A robot's head turns on a bearing unit above its shoulders. The part wanted here carries that unit and the servo that turns it. Heights are from the top of two shoulder beams, whose middles lie 96 mm apart fore and aft.

- M5 slot nuts in both beams, 29 mm either side of the middle.
- The pan axis is 3 mm in front of the rear beam's middle.
- Bearing housing: seat at 60 mm, foot 70 mm across, four M4 screws on a 60 mm circle, 15 mm either side of the middle. It is open below, so this part must retain the 37 mm outer ring.
- A spindle, 28.5 mm across, hangs 14 mm below the seat. Two 2 mm leads need a loose turn round it, with 8 mm of room, and a way out to the front with their plugs of 10 x 5 mm on.
- Servo: 28.5 mm wide, 46.5 long and 34 high, with a horn above and an idler below that each stand 2 mm proud of that; horn face up at 41.2 mm, tail forward, M2.5 threads in both sides. A 4 mm adapter on the horn drives the spindle.
- Head 1.2 kg; servo stall 4.1 N m. Ten a year.

Servo, bearings and beams must keep their places to each other, so one sintered PA12 piece holds all three. A bracket of bent sheet would need several parts and shims.

The foot is 72 mm wide and 5 mm thick, and spans both beams. Between the cheeks it is cut down to 2.2 mm, which clears the servo's idler by 1 mm, and the 18 mm slot for the leads goes right through it. From it rise two cheeks with a 28.8 mm slot between them. The servo slides in from the rear, and two screws through each cheek close the 0.3 mm of play. The cheeks are about 6 mm thick, but no more than 2.5 mm under the screw heads.

The top is 8 mm thick. Its 33.5 mm opening catches the bearing's 37 mm outer ring and clears the spindle. Below a 2 mm lip it widens to 47 mm, which gives the leads just over 9 mm all round. An 18 mm slot runs forward from there, wide enough for the plugs. Four 5 mm holes take threaded inserts for the housing, since M4 threads cut in nylon would wear.

The rear beam's screws go in through two 9.2 mm holes in the top. A wall of 1 mm parts these from the room for the leads. They would break into a room of 50 mm by 0.4 mm, and leave sharp edges beside leads that move.

CAD program (build123d, mm):

```python
"""Neck stand. It bridges the shoulder beams, and holds the pan servo under the neck's bearings.
The beams' tops lie at z = 984 and the pan axis at y = 30; the front is toward -y."""

import math
from collections import namedtuple
from build123d import *

Y = Vector(0, 1, 0)
Z = Vector(0, 0, 1)
ABOVE, BELOW = (Align.CENTER, Align.CENTER, Align.MIN), (Align.CENTER, Align.CENTER, Align.MAX)
BOTH = (1, -1)
CLEAR = {2: 2.4, 2.5: 2.9, 3: 3.4, 4: 4.5, 5: 5.5, 6: 6.6, 8: 9}  # clearance holes
CAP_HEAD = {2: 3.8, 2.5: 4.5, 3: 5.5, 4: 7, 5: 8.5, 6: 10, 8: 13}  # ISO 4762
Servo = namedtuple("Servo", "name width head tail height corner horn proud horn_tap circle horn_screw rows gap side_screw")
MEDIUM = Servo("Medium servo", 28.5, 11.25, 35.25, 34, 3, 20.5, 2, 2, 16, 2, (4, 28), 6, 2.5)  # the case of an XM430
POCKET_PLAY = 0.3
SERVO_STAND = 2.5  # printed wall under the head of a servo's screw
PROFILE_W = 40
PROFILE_T = 20
SHOULDER_Y = -15
SHOULDER_Z = 964
BEAM_Y = 48
BEARING, BEARING_GAP = (25, 37, 7), 10  # 6805, two with a spacer between them
PACK = 2 * BEARING[2] + BEARING_GAP
LIP_BORE = 33.5
HOUSING_CIRCLE, HOUSING_FLANGE = 60, 8
HOUSING_OUT = [(70, HOUSING_FLANGE), (45, PACK + 3 - HOUSING_FLANGE)]
SPINDLE_FOOT = 14
ADAPTER_T = 4
NECK_Y = 30
STAND_Z, STAND_T, STAND_FOOT, STAND_HALF, STAND_SCREW_X = 1044, 8, 5, 36, 29
PAN_GAP = 0.8  # between the pan servo's adapter and the spindle's foot, so that the bearings alone carry the head
PAN_HORN_Z, BEAM_TOP = STAND_Z - SPINDLE_FOOT - PAN_GAP - ADAPTER_T, SHOULDER_Z + PROFILE_W / 2


def sin(degrees):
    return math.sin(math.radians(degrees))


def cos(degrees):
    return math.cos(math.radians(degrees))


def facing(point, way, x_dir=None):
    """A place whose z points that way."""
    return Plane(point, x_dir=x_dir, z_dir=way).location


def ring_of(circle, count, start=45):
    return [(circle / 2 * cos(start + k * 360 / count), circle / 2 * sin(start + k * 360 / count)) for k in range(count)]


def on_face(points, z, way=1):
    """Places on a level face, looking up or down."""
    return [facing((x, y, z), Z * way) for x, y in points]


def block(x, y, z, mode=Mode.ADD):
    """A box between two x, two y and two z."""
    with Locations((min(x), min(y), min(z))):
        Box(abs(x[1] - x[0]), abs(y[1] - y[0]), abs(z[1] - z[0]), align=Align.MIN, mode=mode)


def patch(x, y, radius=0, mode=Mode.ADD):
    """A rectangle between two x and two y."""
    with Locations((sum(x) / 2, sum(y) / 2)):
        size = abs(x[1] - x[0]), abs(y[1] - y[0])
        RectangleRounded(*size, radius, mode=mode) if radius else Rectangle(*size, mode=mode)


def drill(spots, d, depth):
    with Locations(*spots):
        Cylinder(d / 2, depth, align=BELOW, mode=Mode.SUBTRACT)


def counterbore(spots, d, height):
    with Locations(*spots):
        Cylinder(d / 2, height, align=ABOVE, mode=Mode.SUBTRACT)


def screw_seats(spots, d, grip, room=60):
    """Clearance holes through a printed wall, and wells for the heads."""
    drill(spots, CLEAR[d], grip + 0.5)
    counterbore(spots, CAP_HEAD[d] + 0.7, room)


def horn_z(servo):
    return servo.height / 2 + servo.proud


def side_spots(servo, face, stand, which=None):
    """Screws into one broad side of the case; which: "tail" for the last row, "across" for two on a diagonal."""
    holes = [(row, gap) for row in servo.rows for gap in (-servo.gap, servo.gap)]
    holes = {None: holes, "tail": holes[-2:], "across": [holes[0], holes[-1]]}[which]
    return [facing((row, face * (servo.width / 2 + stand), gap), Y * face) for row, gap in holes]


PAN_SEAT = facing((0, NECK_Y, PAN_HORN_Z - horn_z(MEDIUM)), Z, -Y)
STAND_SCREWS = [(x, SHOULDER_Y + y) for x in (-STAND_SCREW_X, STAND_SCREW_X) for y in (-BEAM_Y, BEAM_Y)]
NECK_SCREWS = [(x, NECK_Y + y) for x, y in ring_of(HOUSING_CIRCLE, 6, 0) if abs(y) > 1]

wall = MEDIUM.width / 2 + 6
with BuildPart() as stand:
    block((-STAND_HALF, STAND_HALF), (SHOULDER_Y - BEAM_Y - PROFILE_T / 2 + 1, SHOULDER_Y + BEAM_Y + PROFILE_T / 2), (BEAM_TOP, BEAM_TOP + STAND_FOOT))
    with BuildSketch(Plane.YZ):
        Polygon((SHOULDER_Y - BEAM_Y - 8, BEAM_TOP), (SHOULDER_Y + BEAM_Y + 10, BEAM_TOP), (NECK_Y + 32, STAND_Z - STAND_T), (NECK_Y + 32, STAND_Z), (NECK_Y - 34, STAND_Z), (SHOULDER_Y - BEAM_Y - 8, BEAM_TOP + 10), align=None)
    extrude(amount=wall, both=True)
    block((-MEDIUM.width / 2 - POCKET_PLAY, MEDIUM.width / 2), (-100, 100), (BEAM_TOP + 3 - PAN_GAP, STAND_Z - STAND_T), Mode.SUBTRACT)
    block((-9, 9), (NECK_Y - 70, NECK_Y), (BEAM_TOP, STAND_Z), Mode.SUBTRACT)
    with BuildSketch(Plane.XY.offset(STAND_Z)):
        with Locations((0, NECK_Y)):
            Circle(HOUSING_OUT[0][0] / 2)
        patch((-9, 9), (NECK_Y - 70, NECK_Y), mode=Mode.SUBTRACT)
    extrude(amount=-STAND_T)
    drill(on_face([(0, NECK_Y)], STAND_Z), LIP_BORE, STAND_T)
    drill(on_face([(0, NECK_Y)], STAND_Z - 2), 47, STAND_Z - 2 - PAN_HORN_Z)  # room for the coil of cable; a wall of 1 parts it from the rear screws' holes
    drill(on_face(NECK_SCREWS, STAND_Z), 5, STAND_T + 2)
    drill(on_face(STAND_SCREWS, BEAM_TOP + STAND_FOOT), CLEAR[5], STAND_FOOT)
    counterbore(on_face(STAND_SCREWS, STAND_Z - STAND_T), CAP_HEAD[5] + 0.7, STAND_T)
    for face in BOTH:
        screw_seats([PAN_SEAT * spot for spot in side_spots(MEDIUM, face, SERVO_STAND, "across")], 2.5, SERVO_STAND, 10)

result = stand.part
```
